- Carries a live welding gun in an insulating sleeve, and houses the pinion that raises and lowers it.
- Datum: the gun's axis, z upward, and the support rod's axis, x.
- Sleeve: 34.96 mm outside, 30 mm long under a 39 mm flange.
- Support rod: 14 mm, arriving from −x and ending at x = −20, with a 4 mm cross hole 6 mm from its end. The next part on it is at x = −64.
- Gun's rack: 8 mm square, module 1, outer face at y = 22, sliding along z.
- Pinion: axis along x at y = 29.5, 19 mm over its teeth, from x = −5 to 5, on 6 mm journals. A 2.2 mm spring stack sits on its −x side, and a 20 mm bush fills the space on the other.
- An M6 thumb screw at +x locks the gun.
- Load: 57 N. Heat and spatter.

Gun, rod and pinion must keep their places relative to each other, so all their seats are cut in one aluminium block, in four set-ups. Anodising protects it from the weather.

A ring with a 35 mm bore and 4.5 mm wall takes the sleeve. It is 30 mm high, like the sleeve. On the left a 28 mm wide block gives the rod a socket 12 mm deep and stops 2.5 mm short of the sleeve. A 4 mm pin keeps the rod from turning.

Behind, a 20 mm chamber holds the pinion. Its floor is at x = −7.2, exactly the spring stack's height behind the teeth. A 6 mm bore beyond it carries the far journal.

A broached keyway, 8.2 mm wide and reaching to y = 22.5, guides the rack with 0.1 mm either side. It opens into the chamber, where the teeth meet. A 14 mm wide boss on the right gives the thumb screw 9.5 mm of thread.

CAD program (build123d, mm):

```python
"""Gun holder."""

import math
from collections import namedtuple
from build123d import *

GLAND_M = 12
PITCH = {3: 0.5, 4: 0.7, 5: 0.8, 6: 1, 8: 1.25, GLAND_M: 1.5}  # ISO metric coarse, and a cable gland's fine thread
TAP_DRILL = {3: 2.5, 4: 3.3, 5: 4.2, 6: 5, 8: 6.8, GLAND_M: 10.5}
LEAD_IN = 0.4  # chamfer at bores and shaft ends
POINT = math.tan(math.radians(31))  # a 118 degree drill point, height per radius
SPRING_SHIM = (6.2, 14, 1)
Discs = namedtuple("Discs", "count outside bore thick free fitted")  # a pack of DIN 2093 disc springs, face to face, with its two heights
HOLDER_PIN = 4
WEAVE_MODULE = 1
BAR = 8
GUN_ROD_D = 14
GUN_ROD_IN = 12
HOLDER_R, HOLDER_H, HOLDER_BORE, HOLDER_LEFT, HOLDER_RIGHT = 22, 30, 35, (32, 28), (27, 14)
HOLDER_REAR, HOLDER_KEY = (-16, 18, 42), (8.2, 22.5)
GUN_FLAT = 14
HEIGHT_TEETH, HEIGHT_W, HEIGHT_BORE, HEIGHT_JOURNAL = 17, 10, 20, 6
DRAG_SPRING = Discs(2, 12.5, 6.2, 0.35, 1.6, 1.2)  # 125 N on the pinion's faces hold 25 N at the gun, which weighs 8
HEIGHT_Y = GUN_FLAT + BAR - WEAVE_MODULE + WEAVE_MODULE * HEIGHT_TEETH / 2
Bore = namedtuple("Bore", "at along d depth through thread thread_l ream mouth seat", defaults=(False, 0, 0, False, 0, None))
DOWN = (0, 0, -1)
LEFT = (-1, 0, 0)


def drilled(at, along, d, depth, through=True):
    return Bore(at, along, d, depth, through)


def tapped(at, along, m, length, through=False):
    """A tapped hole; a blind one is drilled two pitches deeper than its thread."""
    return Bore(at, along, TAP_DRILL[m], length + (0 if through else 2 * PITCH[m]), through, m, length, mouth=m + LEAD_IN)


def reamed(at, along, d, depth, through=True):
    return Bore(at, along, d, depth, through, ream=True, mouth=d + 2 * LEAD_IN)


def cutter(hole):
    """What the tools of a hole take away."""
    r = (hole.thread or hole.d) / 2
    if hole.seat:
        side = [(hole.seat[0] / 2, -0.5), (hole.seat[0] / 2, hole.seat[1]), (r, hole.seat[1])]
    elif hole.mouth:
        side = [(hole.mouth / 2 + 0.5, -0.5), (r, hole.mouth / 2 - r)]
    else:
        side = [(r, -0.5)]
    if hole.through:
        side += [(r, hole.depth + 0.5), (0, hole.depth + 0.5)]
    elif hole.thread:
        side += [(r, hole.thread_l), (hole.d / 2, hole.thread_l), (hole.d / 2, hole.depth), (0, hole.depth + hole.d / 2 * POINT)]
    else:
        side += [(r, hole.depth), (0, hole.depth + r * POINT)]
    return Plane(hole.at, z_dir=hole.along).location * Rot(0, 0, 45) * Solid.revolve(Face(Wire.make_polygon([(x, 0, z) for x, z in [(0, -0.5), *side]])), 360, Axis.Z)


def drill(holes):
    """Cuts the holes in the piece that is being built."""
    if holes:
        add([cutter(hole) for hole in holes], mode=Mode.SUBTRACT)


def between(x0, x1, y0, y1, r=0.0, mode=Mode.ADD):
    """A rectangle by its edges, in the sketch that is being drawn."""
    with Locations(((x0 + x1) / 2, (y0 + y1) / 2)):
        RectangleRounded(x1 - x0, y1 - y0, r, mode=mode) if r else Rectangle(x1 - x0, y1 - y0, mode=mode)


HEIGHT_FLOOR = -HEIGHT_W / 2 - DRAG_SPRING.fitted - SPRING_SHIM[2]
GUN_HOLDER_HOLES = [
    drilled((GUN_ROD_IN / 2 - HOLDER_LEFT[0], 0, HOLDER_H / 2), DOWN, HOLDER_PIN, HOLDER_H)._replace(mouth=HOLDER_PIN + 2 * LEAD_IN),
    reamed((HEIGHT_FLOOR, HEIGHT_Y, 0), LEFT, HEIGHT_JOURNAL, HEIGHT_FLOOR - HOLDER_REAR[0]),
    tapped((HOLDER_RIGHT[0], 0, 0), LEFT, 6, HOLDER_RIGHT[0] - HOLDER_BORE / 2 + 0.5, True)]
holes = GUN_HOLDER_HOLES

with BuildPart() as holder:
    with BuildSketch() as plan:
        Circle(HOLDER_R)
        between(-HOLDER_LEFT[0], 0, -HOLDER_LEFT[1] / 2, HOLDER_LEFT[1] / 2)
        between(0, HOLDER_RIGHT[0], -HOLDER_RIGHT[1] / 2, HOLDER_RIGHT[1] / 2)
        Polygon((-HOLDER_LEFT[0], 0), (HOLDER_RIGHT[0], 0), (HOLDER_RIGHT[0], HOLDER_RIGHT[1] / 2), (HOLDER_REAR[1], HOLDER_R - 6), (HOLDER_REAR[1], HOLDER_REAR[2]),
                (HOLDER_REAR[0], HOLDER_REAR[2]), (HOLDER_REAR[0], HOLDER_R + 2), (-HOLDER_LEFT[0], HOLDER_LEFT[1] / 2), align=None)
        fillet([v for v in plan.vertices() if -HOLDER_R < v.Y < -1 and abs(math.hypot(v.X, v.Y) - HOLDER_R) < 0.01 or (v.X, v.Y) in ((HOLDER_REAR[1], HOLDER_R - 6), (HOLDER_REAR[0], HOLDER_R + 2))], 5.5)
        fillet(plan.vertices().group_by(Axis.Y)[-1], 2)
        Circle(HOLDER_BORE / 2, mode=Mode.SUBTRACT)
    extrude(amount=HOLDER_H / 2, both=True)
    if holes:
        with BuildSketch():  # keyway for the gun's rack
            between(-HOLDER_KEY[0] / 2, HOLDER_KEY[0] / 2, 0, HOLDER_KEY[1])
        extrude(amount=HOLDER_H, both=True, mode=Mode.SUBTRACT)
        with BuildSketch(Plane.YZ.offset(GUN_ROD_IN - HOLDER_LEFT[0])):  # seat of the gun rod
            Circle(GUN_ROD_D / 2)
        extrude(amount=-HOLDER_R, mode=Mode.SUBTRACT)
        with BuildSketch(Plane.YZ.offset(HEIGHT_FLOOR)):  # room of the height pinion
            with Locations((HEIGHT_Y, 0)):
                Circle(HEIGHT_BORE / 2)
        extrude(amount=HOLDER_REAR[1] - HEIGHT_FLOOR, mode=Mode.SUBTRACT)
    drill(holes)

result = holder.part
```
